- Routes air between a small pump, a pipette and the room, under two finger-driven stems. 20,000 a year.
- Stems are parallel, 24 mm apart, the lower mouth set 4.5 mm further in. Stroke 5 mm.
- Each stem has lands of 4.64 and 3.64 mm. From the barrel's mouth, a 3 × 1 O-ring (groove 3.05 mm) rests at 2.6 mm and a 2 × 1 ring (groove 2.05 mm) at 12 mm. Squeeze wanted: 10 to 20%.
- The pump connects between the rings, the pipette beyond the inner one, the room at the mouth.
- Draw stem: room shut at 1 mm of stroke, pipette opening gradually from there, fully open at 4.2 mm.
- Delivery stem: pipette opening from 0.5 mm, room closing gradually until 4.2 mm.
- A return spring, 6.6 mm inside and 7.8 mm outside, bears on each mouth.
- Three hoses of 2.5 mm bore; a separate cap closes the rear.
- Up to 0.3 bar.

Valve timing has to come straight from the mould, so I choose acetal, which is stiff and slides well.

Bores of 4.7 and 3.7 mm leave each ring 0.825 mm, a squeeze of 17.5%. The wide bore ends at 8.2 mm, past the outer ring's full travel; the narrow one starts at 11.2 mm, just ahead of the inner ring. The pump port sits between, at 9.3 mm, so no ring rubs over its edge.

Three flutes vent each mouth. They run out to points at 3.6 mm (draw) and 6.8 mm (delivery), so the ring meets no step. Tapered grooves for the inner rings start at 13 and 12.5 mm. Flutes widen forward and grooves rearward, so core pins pull out from both ends. At 16.2 mm the narrow bore opens out and frees the ring.

The 8.6 mm barrels seat the springs. A 7 mm wide slot across the rear joins both valves to the pipette's barb, and the cap is welded over it.

The part in CadQuery (millimetres):

```python
"""Valve block. Drawing: the vent shuts, the pump starts and the groove meters. Delivering: the groove meters the drain, the pump starts, and the closing vent meters its air."""

from math import cos, radians, sin, tan
import cadquery as cq

DRAFT = 0.6
LEAN = tan(radians(DRAFT))
VALVES = [(0, 0), (4.5, -24)]  # x and z of the draw and the delivery valve
STROKE = 5
RINGS = (2.6, 12)
BORES = (4.7, 3.7)
SEAT_X, OPEN, LEAD_IN = 11.2, 4.2, 1.1  # the seat starts behind the port, and its ring leaves it at this stroke
VENTS = [(1, 0.36), (OPEN, 0.1)]  # the stroke that shuts a valve's vent flutes, and the slope at which they run out
FLUTE_TIP, RUN_OUT = 0.04, 1.4  # the flutes end in points, so that the vent ring climbs no step
METERS = [(1, 0.05), (0.5, 0.14)]  # the stroke that opens its metering groove, and the groove's taper
MOUTH_R, BARREL_R, GALLERY_X, BLOCK_X, OUTLET_Z = 2.75, 4.3, 20, 24, 8.5
BLOCK_W = 10.6
GALLERY_W = 7
GALLERY_DEEP = 2.1
PORT_X, PORT_SLANT, PORT_L, AIR_R = 9.3, 29, 9.5, 0.6
SPIGOT_R, SPIGOT_L, CREST_D = 1.4, 5.5, 3.25  # barbs for hose of 2.5 bore


def pin(radius, start, way, length, lean=0):
    """A round pin that grows by lean along its way."""
    start, way = cq.Vector(start), cq.Vector(way)
    if lean:
        solid = cq.Solid.makeCone(radius, radius + lean * length, length, start, way)
    else:
        solid = cq.Solid.makeCylinder(radius, length, start, way)
    return cq.Workplane(obj=solid)


def spigot(tip, way, length):
    """A barbed hose spigot, from its tip to its root."""
    nose, cone = 1.25, 1.8
    root = pin(SPIGOT_R, cq.Vector(tip) + cq.Vector(way) * cone, way, length - cone)
    return pin(nose, tip, way, cone, (CREST_D / 2 - nose) / cone).union(root)


PORT_WAY = cq.Vector(0, sin(radians(PORT_SLANT)), -cos(radians(PORT_SLANT)))
PORTS = [cq.Vector(x + PORT_X, 0, z) + PORT_WAY * PORT_L for x, z in VALVES]
GALLERY_PORT = (GALLERY_X - SPIGOT_L, 0, OUTLET_Z)


def outline(wide):
    """A slot over both valves and the outlet, cut flat at the top."""
    low = VALVES[1][1]
    return (
        cq.Sketch()
        .push([(0, (OUTLET_Z + low) / 2)])
        .slot(OUTLET_Z - low, wide, angle=90)
        .reset()
        .push([(0, OUTLET_Z + wide / 2 - 2 + 5 / 2)])
        .rect(12, 5, mode="s")
        .reset()
    )


def gallery(wide, x, deep):
    """A drafted slot over both valves and the outlet to the nose."""
    narrow = wide - 2 * abs(deep) * tan(radians(1))
    return (
        cq.Workplane("YZ", origin=(x, 0, 0))
        .placeSketch(outline(wide), outline(narrow).moved(cq.Location(cq.Vector(0, 0, deep))))
        .loft()
    )


vent_r, bore_r, end = BORES[0] / 2, BORES[1] / 2, RINGS[1] + OPEN

body = gallery(BLOCK_W, GALLERY_X, BLOCK_X - GALLERY_X)
for x, z in VALVES:
    body = body.union(pin(BARREL_R, (x, 0, z), (1, 0, 0), GALLERY_X - x, LEAN))
for p in PORTS:
    body = body.union(spigot(p, PORT_WAY * -1, SPIGOT_L))
body = body.union(spigot(GALLERY_PORT, (1, 0, 0), SPIGOT_L))
body = body.cut(gallery(GALLERY_W, BLOCK_X, -GALLERY_DEEP))

for (x, z), (shuts, slope), (opens, taper) in zip(VALVES, VENTS, METERS):
    bore = (
        cq.Workplane("XZ", origin=(x, 0, z))
        .polyline([
            (0, 0), (BLOCK_X - x, 0), (BLOCK_X - x, bore_r + 0.7), (end + LEAD_IN, bore_r + 0.6), (end, bore_r), (SEAT_X, bore_r),
            (RINGS[0] + STROKE + 0.6, vent_r), (0.7, vent_r), (0, MOUTH_R),
        ])
        .close()
        .revolve(360, (0, 0, 0), (1, 0, 0))
    )
    body = body.cut(bore)
    knee = RINGS[0] + shuts - RUN_OUT
    flute = pin(FLUTE_TIP, (knee + RUN_OUT, 0, vent_r), (-1, 0, 0), RUN_OUT, slope).union(
        pin(FLUTE_TIP + slope * RUN_OUT, (knee, 0, vent_r), (-1, 0, 0), knee, 0.1)
    )
    groove = pin(0.02, (RINGS[1] + opens, 0, bore_r), (1, 0, 0), BLOCK_X - x - RINGS[1] - GALLERY_DEEP, taper)
    body = body.cut(groove.translate((x, 0, z)))
    for a in (0, 120, 240):
        body = body.cut(flute.rotate((0, 0, 0), (1, 0, 0), a).translate((x, 0, z)))

for p in PORTS:
    body = body.cut(pin(AIR_R, p, PORT_WAY * -1, PORT_L))
body = body.cut(pin(AIR_R, GALLERY_PORT, (1, 0, 0), 9))

result = body
```
